- The last gear in a toy car's gearbox; it turns the output shaft at 38 rpm.
- Shaft: drawn steel hexagon, 2.6 mm across flats. The gear must slide on by hand.
- Mating pinion: 10 teeth, module 0.6, shift +0.35, 20 degrees, on an axis 12.5 mm away, toothed from 6.35 to 12.8 mm along the shaft from the case's seam.
- Reduction wanted: about 3 to 1.
- Along the shaft it lies between a bushing's end at 6.75 and a case boss at 12.9. A loose gear rubs on its inner face out to a radius of 4.2 mm.
- The case leaves a radius of 10.5 mm.
- Worst load: 0.59 N m, when a child pushes the car.
- Needed: 100,000 a year.

The load sets the width. With 31 teeth of module 0.6 the pitch radius is 9.3 mm, so 0.59 N m puts 63 N on the teeth. I use nearly all the room along the shaft: a 6 mm face, with 0.15 mm left to the boss. The tips reach 9.9 mm and clear the case.

Acetal is tough for small teeth and runs dry. A solid disc 6 mm thick would sink and warp in the mould, so the gear has a 1.6 mm web between its rim and a 6.4 mm hub. The hub keeps the full 6 mm, so the hexagon bears on nearly all of it. The bore is 2.65 mm across flats, which slides on the shaft. Three gate dimples lie 5.6 mm from the axis, beyond the face that the loose gear rubs on.

The part in FreeCAD (millimetres):

```python
"""Final gear. z = 0 is its inner face, against the bushing, 6.75 mm from the case's seam; z runs toward the case boss."""

import math
import FreeCAD as App
import Part
from FreeCAD import Vector

ROUND_DRAFT = 1
LEAD_IN = 0.3
HEX_AF = 2.6  # drawn hexagon bar, 3 over its corners
HEX_BORE = HEX_AF + 0.05  # the gear slides on, and lies trapped between its neighbours


class Gear:
    def __init__(self, teeth, module, shift, addendum):
        self.teeth, self.module, self.shift, self.addendum = teeth, module, shift, addendum


PRESSURE, BACKLASH = 20, 0.1
FINAL_WHEEL = Gear(31, 0.6, 0, 1.05)
FINAL_FACE = 6
GEAR_WEB = 1.6
GEAR_RIM = 1.3
FINAL_HUB_D = 6.4
GATE_R, GATE_D, GATE_PIP, GATE_DIMPLE = 5.6, 0.8, 0.2, (2, 0.3)  # three pin gates in dimples, clear of the thrust faces


def polar(radius, degrees, z=0):
    return Vector(radius * math.cos(math.radians(degrees)), radius * math.sin(math.radians(degrees)), z)


def boss(diameter, z0, z1):
    """A round post that narrows from z0 to z1."""
    height = abs(z1 - z0)
    end_r = diameter / 2 - height * math.tan(math.radians(ROUND_DRAFT))
    return Part.makeCone(diameter / 2, end_r, height, Vector(0, 0, z0), Vector(0, 0, 1 if z1 > z0 else -1))


def bore(diameter, z0, z1):
    """The room of a hexagonal hole along z, with a lead-in at z0."""
    corner_r = diameter / 2 / math.cos(math.radians(30))
    hexagon = Part.makePolygon([polar(corner_r, 60 * i, z0) for i in range(6)] + [polar(corner_r, 0, z0)])
    room = Part.Face(hexagon).extrude(Vector(0, 0, z1 - z0))
    mouth = diameter / 2 + LEAD_IN + 0.15
    depth = mouth - diameter / 2 + 0.05
    return room.fuse(Part.makeCone(mouth, mouth - depth, depth, Vector(0, 0, z0)))


def half_tooth(gear, radius):
    """Half the angle that an involute tooth fills at that radius."""
    involute = lambda angle: math.tan(angle) - angle
    pressure, pitch_r = math.radians(PRESSURE), gear.module * gear.teeth / 2
    thick = gear.module * (math.pi / 2 + 2 * gear.shift * math.tan(pressure)) - BACKLASH / 2
    return thick / 2 / pitch_r + involute(pressure) - involute(math.acos(min(pitch_r * math.cos(pressure) / radius, 1)))


def root_radius(gear):
    return gear.module * (gear.teeth / 2 + gear.shift - 1.25)


def gear_outline(gear):
    """A tooth lies on +x."""
    pitch_r, root = gear.module * gear.teeth / 2, root_radius(gear)
    tip = pitch_r + gear.module * (gear.addendum + gear.shift)
    start = max(pitch_r * math.cos(math.radians(PRESSURE)), root + 0.05)
    middle = (start + tip) / 2
    step = 360 / gear.teeth
    at = lambda i, side, r: polar(r, i * step + side * math.degrees(half_tooth(gear, r)))
    edges = []
    for i in range(gear.teeth):
        edges += [
            Part.LineSegment(at(i, -1, root), at(i, -1, start)).toShape(),
            Part.Arc(at(i, -1, start), at(i, -1, middle), at(i, -1, tip)).toShape(),
            Part.LineSegment(at(i, -1, tip), at(i, 1, tip)).toShape(),
            Part.Arc(at(i, 1, tip), at(i, 1, middle), at(i, 1, start)).toShape(),
            Part.LineSegment(at(i, 1, start), at(i, 1, root)).toShape(),
            Part.Arc(at(i, 1, root), polar(root, (i + 0.5) * step), at(i + 1, -1, root)).toShape(),
        ]
    return Part.Face(Part.Wire(edges))


def spur_wheel(gear, face):
    """A toothed rim on a web that lies on z = 0 and is gated there."""
    wheel = gear_outline(gear).extrude(Vector(0, 0, face))
    wheel = wheel.cut(boss(2 * (root_radius(gear) - GEAR_RIM), face, GEAR_WEB))
    for angle in (0, 120, 240):
        wheel = wheel.cut(Part.makeCylinder(GATE_DIMPLE[0] / 2, GATE_DIMPLE[1], polar(GATE_R, angle)))
        pip = Part.makeCylinder(GATE_D / 2, GATE_PIP, polar(GATE_R, angle, GATE_DIMPLE[1] - GATE_PIP))
        wheel = wheel.fuse(pip)
    return wheel


part = spur_wheel(FINAL_WHEEL, FINAL_FACE)
part = part.fuse(boss(FINAL_HUB_D, GEAR_WEB, FINAL_FACE)).removeSplitter()
part = part.cut(bore(HEX_BORE, 0, FINAL_FACE))

result = part
Part.show(result)
```
